Two upright plates brace the head of a bird-breasting tool; this is the right-hand one. The datum is the middle of the base's top, with x towards the user. The plate's inner face is 13.25 mm from the centre line, flat against a channel that leans back 10°. It is welded to the channel, to the base, and to a platform whose underside is 124 mm up over the datum and falls 5° to the front.

A removable 6.35 mm pivot pin with a 12 mm head passes at x = 51.5, 70 mm up. A 12 mm stop pin ends in this plate at x = -6.5, 85.5 mm up, and pushes up with 1.1 kN. Bolt heads 10 mm across flats stand at x = ±57.5, 34 mm from the centre line.

A side shove of 300 N, margin included, acts 360 mm up. The gap behind must be brushed clean of blood. 400 needed yearly.

Stainless 304 sheet, 2.5 mm thick, is laser cut, bent, tumbled, and passivated after welding. Flat sheet this thin is weak against a side shove, so the front and rear edges turn outward 45°, with 8.5 mm flats.

The foot lip turns out only 30°. It meets the base at a steep 60° that a brush can reach into, and it ends 20 mm from the centre line, clear of the bolt heads. The lips stop 1.5 mm short of the corners, so neighbouring bends don't meet.

The foot runs from x = -58 to 61 mm, and the top edge follows the platform's slope. A 10 mm slot clears the pivot pin and runs out through the front bend, while the pin's 12 mm head stays outside. The stop pin's hole is 12.4 mm, so the plate slips over it and is welded from outside; 1.1 kN on 12 × 2.5 mm is 37 MPa.

A 40 × 50 mm opening with 15 mm corners lets the brush in. It costs some side stiffness, so the shove needs a test.

The model, in CadQuery:

```python
"""Right web, drawn lying flat: x towards the user and y up, from the middle of the base's top.

The inner face is at z = 0, and the lips turn out towards -z.
"""

from math import cos, radians, sin, tan
import cadquery as cq

WEB_T = 2.5
LIP_BEND_R = 2.5
PIVOT_X, PIVOT_H = 51.5, 70  # from the middle of the base's top
BAR_D = 19.05  # the lever bar, which turns on the pivot pin; it lies level when its rear end meets the stop pin from below
STOP_AT, STOP_D, STOP_HOLE = 58, 12, 12.4  # the stop pin, behind the pivot
PLATFORM_H = 124
PLATFORM_SLOPE = 5
WEB_REAR, WEB_FRONT = -58, 61  # at its foot
WEB_REAR_LEAN, WEB_FRONT_LEAN, WEB_NOTCH = 2, 6, 10
WASH_X, WASH_Z, WASH_L, WASH_H, WASH_R = -24, 46, 40, 50, 15  # wash-out opening in the right web
LIP_ANGLE, LIP_L, LIP_R, LIP_GAP = 45, 8.5, 3, 1.5
FOOT_ANGLE = 30  # the foot lip stands steeply, so that a brush reaches into its corner with the base
WEB_FOOT = (LIP_BEND_R + WEB_T) * sin(radians(FOOT_ANGLE)) + LIP_L * cos(radians(FOOT_ANGLE))
STOP_X, STOP_Z = PIVOT_X - STOP_AT, PIVOT_H + (BAR_D + STOP_D) / 2


def web_corners():
    """The web's flat face, anticlockwise from its rear top corner; the top follows the platform."""
    slope = tan(radians(PLATFORM_SLOPE))

    def top(x, lean):
        rise = (PLATFORM_H - WEB_FOOT - x * slope) / (1 + tan(radians(lean)) * slope)
        return cq.Vector(x + rise * tan(radians(lean)), WEB_FOOT + rise)

    return [top(WEB_REAR, WEB_REAR_LEAN), cq.Vector(WEB_REAR, WEB_FOOT),
            cq.Vector(WEB_FRONT, WEB_FOOT), top(WEB_FRONT, -WEB_FRONT_LEAN)]


def web_lips():
    """Both ends and the angle of the rear, foot and front lips, which stop short of the corners."""
    corners = web_corners()
    return [(a + (b - a).normalized() * LIP_GAP, b - (b - a).normalized() * LIP_GAP, angle)
            for a, b, angle in zip(corners, corners[1:], (LIP_ANGLE, FOOT_ANGLE, LIP_ANGLE))]


def web_openings():
    """The pivot pin's opening runs through the front bend. The right web also takes the stop pin, and a brush."""
    depth = 2 * LIP_L
    notch = (
        cq.Workplane("XY", origin=(PIVOT_X, PIVOT_H, 0))
        .transformed(rotate=(0, 0, WEB_FRONT_LEAN))
        .center(WEB_NOTCH, 0)
        .slot2D(3 * WEB_NOTCH, WEB_NOTCH)
        .extrude(depth)
    )
    stop = cq.Workplane("XY", origin=(STOP_X, STOP_Z, 0)).circle(STOP_HOLE / 2).extrude(depth)
    wash = (
        cq.Workplane("XY", origin=(WASH_X, WASH_Z, 0))
        .rect(WASH_L, WASH_H)
        .extrude(depth)
        .edges("|Z")
        .fillet(WASH_R)
    )
    return notch, stop, wash


def web_lip(start, end, angle):
    """A stiffening lip on the edge from start to end: its bend, and its flat with rounded corners."""
    length = (end - start).Length
    axis_z = WEB_T + LIP_BEND_R
    bend = (
        cq.Workplane("XZ")
        .rect(length, WEB_T, centered=False)
        .revolve(angle, (0, axis_z), (-1, axis_z))
    )
    flat = (
        cq.Workplane("XY", origin=(0, -LIP_L, 0))
        .box(length, LIP_L, WEB_T, centered=False)
        .faces("<Y")
        .edges("|Z")
        .fillet(LIP_R)
        .rotate((0, 0, axis_z), (-1, 0, axis_z), angle)
    )
    edge = cq.Location(cq.Plane(origin=start, xDir=end - start, normal=(0, 0, 1)))
    return bend.val().moved(edge), flat.val().moved(edge)


def web_plate():
    bends, flats = zip(*[web_lip(*lip) for lip in web_lips()])
    web = cq.Workplane("XY").polyline(web_corners()).close().extrude(WEB_T)
    for bend in bends:
        web = web.union(bend)
    for opening in web_openings():
        web = web.cut(opening)
    for flat in flats:
        web = web.union(flat)
    return web


result = web_plate().mirror("XY")
```
